Live RF parts, at 194 V rms, stand on a board on a generator's heat sink and must be closed off from fingers and from the wiring around them; 300 covers a year. In mm forward/up from the middle of the sink's upper rear edge, the sink is 140 wide with M3 threads in its sides at 45/-22, 115/-22 and 192/-22; the 1.6 mm board starts at 4, its tallest part reaches 37.6 up, and its cable connectors need the room beyond 209. A duct ends at 2 forward, laps the sink's sides by 1 mm up to 16 forward, and draws air through 5 mm holes 8 apart at heights 13.6 and 21.6; on the left an 18 mm wide output socket at 74 forward reaches 23.1 up, and a switch pressed by the case's cover, 55.5 up, needs M3 threads at 160.9/36.15 and 183.1/25.85.

With the sink as its floor, a five-sided box closes the RF parts in. I laser cut and fold it from 1 mm 5052 aluminium and leave it bare, so that it makes contact with the sink.

The roof's underside is 43 mm up, 5.4 mm above the tallest part. The side walls lap the sink by 28 mm and take three M3 screws each; they are cut away at the rear, where the duct already covers the sink.

The front wall crosses the board, so it stops 1 mm above it and can't touch the copper. A 19 mm notch in the left wall is open at the bottom, which lets the lid drop over the output socket.

Each end wall has 26 holes of 5 mm in line with the duct's: air passes over the coils and a finger doesn't. Two 4.2 mm holes in the left wall take pressed-in M3 nuts for the switch.

The part in CadQuery (millimetres):

```python
"""Amplifier lid."""

import math

import cadquery as cq

LOW = 3
HIGH = 146
THIN = 1
SHEET = 1.5
BOARD_T = 1.6
CLEAR = {2.5: 2.9, 3: 3.4, 4: 4.5, 5: 5.5}
SHANK = {3: 4.2, 4: 5.4}  # holes for clinch nuts and standoffs
FOOT_L = 6  # standoffs carry the tray's rear edge on the rear panel's lip
TRAY_Z = LOW + SHEET + FOOT_L
SINK_W = 140
SINK_H = 80
SINK_TOP = TRAY_Z + SINK_H
DUCT_TOP = 44
DUCT_LAP = 16
LID_Y, LID_LAP, LID_GAP, LID_SCREWS = (2.5, 207), 28, 1, [(y, -22) for y in (45, 115, 192)]
COVER_SWITCH_Y = 172
COVER_SWITCH_DROP = 24.5
COVER_SWITCH_SCREWS = [(-11.1, -5.15), (11.1, 5.15)]
BLEED_D, BLEEDS = 5, [(8 * k, z) for k in range(-6, 7) for z in (12, 20)]  # a little air passes over the coils
OUTPUT_AT = (-57, 74)
OUTPUT_AXIS = 11.5
OUTPUT_BODY = (18, 20, 22)
X, Y, Z = cq.Vector(1, 0, 0), cq.Vector(0, 1, 0), cq.Vector(0, 0, 1)


def around(centre, points):
    return [(centre[0] + u, centre[1] + v) for u, v in points]


def block(x, y, z):
    """A box between the limits on each axis."""
    size = [abs(b - a) for a, b in (x, y, z)]
    return cq.Workplane("XY", origin=(min(x), min(y), min(z))).box(*size, centered=False)


def bosses(d, span, points, plane):
    """Cylinders between two heights over a plane."""
    return (
        cq.Workplane(plane)
        .workplane(offset=min(span))
        .pushPoints(points)
        .circle(d / 2)
        .extrude(max(span) - min(span))
    )


def flange(corner, out, up, length, height, t):
    """A square bend and its leg. corner: the middle of the outer edge, as if sharp; out: the way the flat ran."""
    c = math.sqrt(0.5)
    return (
        cq.Workplane(cq.Plane(origin=corner, xDir=out, normal=out.cross(up)))
        .moveTo(-2 * t, 0)
        .threePointArc((-2 * t + 2 * t * c, 2 * t - 2 * t * c), (0, 2 * t))
        .lineTo(0, height)
        .lineTo(-t, height)
        .lineTo(-t, 2 * t)
        .threePointArc((-2 * t + t * c, 2 * t - t * c), (-2 * t, t))
        .close()
        .extrude(length / 2, both=True)
    )


def from_inside(points):
    return [(-x, z) for x, z in points]


(rear, front), t, half = LID_Y, THIN, SINK_W / 2 + THIN
lid = block((2 * t - half, half - 2 * t), (rear + 2 * t, front - 2 * t), (DUCT_TOP - t, DUCT_TOP))
for s, y, gap in ((-1, rear, 0.5), (1, front, BOARD_T + LID_GAP)):
    lid = lid.union(flange((0, y, DUCT_TOP), Y * s, Z * -1, 2 * half - 6 * t, DUCT_TOP - gap, t))
    lid = lid.union(
        flange((s * half, (rear + front) / 2, DUCT_TOP), X * s, Z * -1, front - rear - 6 * t, DUCT_TOP + LID_LAP, t)
    )

output_y, output_w = OUTPUT_AT[1], OUTPUT_BODY[0] + 1
switch_at = (COVER_SWITCH_Y, HIGH - COVER_SWITCH_DROP - SINK_TOP)
lid = (
    lid.cut(block((-half, half), (0, DUCT_LAP + 0.5), (-LID_LAP, 0.5)))
    .cut(
        block(
            (-half - 2 * t, -half + 2 * t),
            (output_y - output_w / 2, output_y + output_w / 2),
            (-LID_LAP, BOARD_T + 2 * OUTPUT_AXIS),
        )
    )
    .cut(bosses(CLEAR[3], (-half, half), LID_SCREWS, "YZ"))
    .cut(bosses(SHANK[3], (-half, 0), around(switch_at, from_inside(COVER_SWITCH_SCREWS)), "YZ"))
    .cut(bosses(BLEED_D, (-front, 0), around((0, BOARD_T), BLEEDS), "XZ"))
)

result = lid
```
